People who use the controls on a forklift's deck can see its mast moving just ahead of them. They must keep that view but not be able to put a hand in.

- Datum: centre-line, underside of the lamp beam.
- Opening to close: from the beam down to the deck, 138 lower, and 650 wide over the mast's rails. A finger must find no straight way in from the deck.
- A steel frame backs the pane on all sides, with a clear opening 582 wide and 120 high.
- Four M6 screws pass through pane and frame at ±313, 30 and 114 down.
- A switch hangs from the beam between 32 and 88 to one side, 22 deep with its screws.
- Moving steel passes 19 ahead of the pane's front face.
- A hand may push with 200 N. It must not shatter.
- 300 a year, indoors.

It must be clear and survive blows, so I choose polycarbonate; acrylic would crack at the screws. It is a flat piece cut from 4 mm sheet, 670 x 164.

The frame carries the edges, so the sheet only spans the 120 mm opening. A push of 200 N spread over 150 mm of width bends it by about 200 x 120³ / (48 x 2,300 x 800) = 4 mm, against 19 to the moving steel.

The top edge stops 6 mm under the beam, and the lower edge runs 32 below the deck's top, so a finger finds no straight way in. A notch with rounded corners clears the switch by 4 mm. The outer corners have a 10 mm radius.

The screw holes are 9 mm, so that each takes a steel collar. The screws then clamp the collars, and the plastic isn't squeezed until it crazes.

CAD program (FreeCAD, mm):

```python
"""Guard pane, drawn flat: x from the centre-line, y up from the ground. The beam's underside, the brief's datum, is at y = 1086."""

import FreeCAD as App
import Part
from FreeCAD import Vector

CLEAR = {3: 3.4, 4: 4.5, 5: 5.5, 6: 6.6, 8: 9, 10: 11, 12: 13.5, 16: 17.5, 20: 22}
FRONT = 680
TIE_T = 20
PANE_HALF = 335
PANE_Z = (916, 1080)
PANE_T = 4
PANE_SCREWS = [(313, 972), (313, 1056)]
BEAM_Z = (1086, 1208)
TIE_MID = FRONT + TIE_T / 2


def frame(u0, u1, v0, v1, radius):
    """A rectangle between its edges."""
    plate = Part.makeBox(u1 - u0, v1 - v0, PANE_T, Vector(u0, v0, 0))
    corners = [e for e in plate.Edges if e.BoundBox.ZLength > PANE_T / 2]
    return plate.makeFillet(radius, corners)


def paired(*corners):
    """Corners or places on the right, and their mirror images on the left."""
    return [*corners, *[(-corner[0], *corner[1:]) for corner in reversed(corners)]]


def holes(d, *places):
    return [Part.makeCylinder(d / 2, PANE_T + 2, Vector(x, y, -1)) for x, y in places]


LIMIT_SCREWS = [(40, TIE_MID), (80, TIE_MID)]


def limit_notch(margin):
    """Room for the limit switch in the pane and its frame."""
    (left, _), (right, _) = LIMIT_SCREWS
    return frame(left - 12 - margin, right + 12 + margin, BEAM_Z[0] - 26 - margin, BEAM_Z[0] + 30, 4 + margin)


def make_guard_pane():
    pane = frame(-PANE_HALF, PANE_HALF, *PANE_Z, 10)  # keeps hands on the deck out of the mast
    pane = pane.cut(limit_notch(0))
    for hole in holes(CLEAR[8], *paired(*PANE_SCREWS)):
        pane = pane.cut(hole)
    return pane


result = make_guard_pane()
Part.show(result)
```
